Five wire hoops shield the camera drum at the front of a small robot, and a bar above and another below hold their ends. One design serves both places, so 100 are needed a year. Taking the drum's axis and middle as datum, the bar lies on a seat 25 mm above the axis, in a recess 125.6 mm wide whose back wall stands 33 mm behind the axis and has corners of radius 3.2. Two M3 threads in the seat are 29 mm behind the axis and 32 mm to each side. The hoops' straight ends, 4 mm wire, arrive from the front 30 mm above the axis, at 0, ±29.5 and ±59 mm. The drum sweeps a radius of 24 mm. The deck's surface lies 33 mm above the axis, and nothing may stand above it. The robot can run into a low post with 75 N.

Seat and deck surface leave exactly 8 mm, so I profile the bar from 8 mm plate of 6061 and it ends flush. It is 125 wide and 19.8 deep. Its front edge stays 13 mm behind the drum's axis, and the nearest corner is then 28 mm from it, 4 clear of the drum.

Five blind holes of 4.1 take the wires 10 mm deep, with 0.1 for adhesive. The holes' height is fixed by the hoops, which leaves 3 mm of metal on the seat's side but only 0.95 on the outside. That is the holes' thin spot. A head-on push runs mostly along the wire into adhesive and hole bottom, but it also spreads the hoop, a half circle of radius 30 on straight ends that stand 13 out of the bar. With all 75 N on the crown of one hoop, each end presses outward with about 23 N and 0.28 N m at the hole's mouth, which puts up to 26 N on a millimetre of this wall's length. Taken as a strip 4.1 wide and 0.95 thick, supported at both edges, the wall sees 26 x 4.1 / 4 / (0.95² / 6) = 177 MPa, under the 240 at which 6061-T6 yields.

The bar has 0.2 of play to the recess's back wall. Its two countersunk M3 screws, at about 1 kN each, hold 300 N by friction. Behind each countersink only 0.44 of metal is left at the surface, the bar's thinnest edge; it widens at 45 degrees to 2.1 at the clearance hole. The rear corners are rounded to fit the recess.

The model, in build123d:

```python
"""Guard bar, as it lies above the drum. The origin is level with the drum's axis and in its middle, but 123 mm behind it; the front is toward -x."""

from collections import namedtuple
from build123d import *

BELLY, TUB_TOP, DECK_T = 50, 110, 3
FRONT_X = -90
DECK_FRONT = -110
NOSE_Z = (BELLY + TUB_TOP) / 2
DECK_Z = TUB_TOP + DECK_T
HOOPS, HOOP_PITCH, HOOP_R, HOOP_WIRE, HOOP_SEAT = 5, 29.5, 30, 4, 10
GUARD_Y, GUARD_T, GUARD_SCREW = 62.5, 8, (-94, 32)
Holes = namedtuple("Holes", "kind d depth out spots through pitch", defaults=(False, 0))
UP = (0, 0, 1)
DOWN = (0, 0, -1)
FRONT = (-1, 0, 0)
COARSE = {2: 0.4, 2.5: 0.45, 3: 0.5, 4: 0.7, 5: 0.8, 6: 1, 8: 1.25, 12: 1.75, 16: 2}
CLEAR = {2: 2.4, 2.5: 2.9, 3: 3.4, 4: 4.5, 5: 5.5, 8: 8.4}
LEAD_IN = 0.4
TOP = (Align.CENTER, Align.CENTER, Align.MAX)


def facing(at, out):
    return Location(Plane(at, z_dir=out))


def drill(*sets):
    """Cuts sets of holes in the part that is being built. A blind thread has its core drilled two pitches deeper, a blind reamed hole 1 mm."""
    for kind, d, depth, out, spots, through, pitch in sets:
        with Locations(*[facing(at, out) for at in spots]):
            Cylinder((CLEAR[d] if kind == "sunk" else d) / 2, depth, align=TOP, mode=Mode.SUBTRACT)
            if kind == "sunk":
                Cone(d / 2, 1.12 * d, 0.62 * d, align=TOP, mode=Mode.SUBTRACT)
            if kind == "seat":
                Cone(d / 2, d / 2 + LEAD_IN, LEAD_IN, align=TOP, mode=Mode.SUBTRACT)
            if kind == "tap" and not through:
                pitch = pitch or COARSE[d]
                Cylinder((d - pitch) / 2, depth + 2 * pitch, align=TOP, mode=Mode.SUBTRACT)
            if kind == "pointed" or kind == "ream" and not through:
                size, deep = (d, depth) if kind == "pointed" else (round(d - 0.2, 1), depth + 1)
                Cylinder(size / 2, deep, align=TOP, mode=Mode.SUBTRACT)
                add(Solid.make_cone(size / 2, 0, 0.3 * size, Plane((0, 0, -deep), z_dir=DOWN)), mode=Mode.SUBTRACT)


GUARD_SEAT = DECK_Z - GUARD_T - NOSE_Z
HOOP_SPOTS = [HOOP_PITCH * (k - HOOPS // 2) for k in range(HOOPS)]
GUARD_HOLES = [Holes("sunk", 3, GUARD_T, UP, [(GUARD_SCREW[0], k * GUARD_SCREW[1], GUARD_SEAT + GUARD_T) for k in (-1, 1)], True),
               Holes("pointed", HOOP_WIRE + 0.1, HOOP_SEAT + 0.5, FRONT, [(DECK_FRONT, y, HOOP_R) for y in HOOP_SPOTS])]

with BuildPart() as bar:
    with BuildSketch(Plane.XY.offset(GUARD_SEAT)) as plan:
        with Locations((DECK_FRONT, 0)):
            Rectangle(FRONT_X - DECK_FRONT - 0.2, 2 * GUARD_Y, align=(Align.MIN, Align.CENTER))
        fillet(plan.vertices().group_by(Axis.X)[-1], 3.2)
    extrude(amount=GUARD_T)
    drill(*GUARD_HOLES)

result = bar.part
```
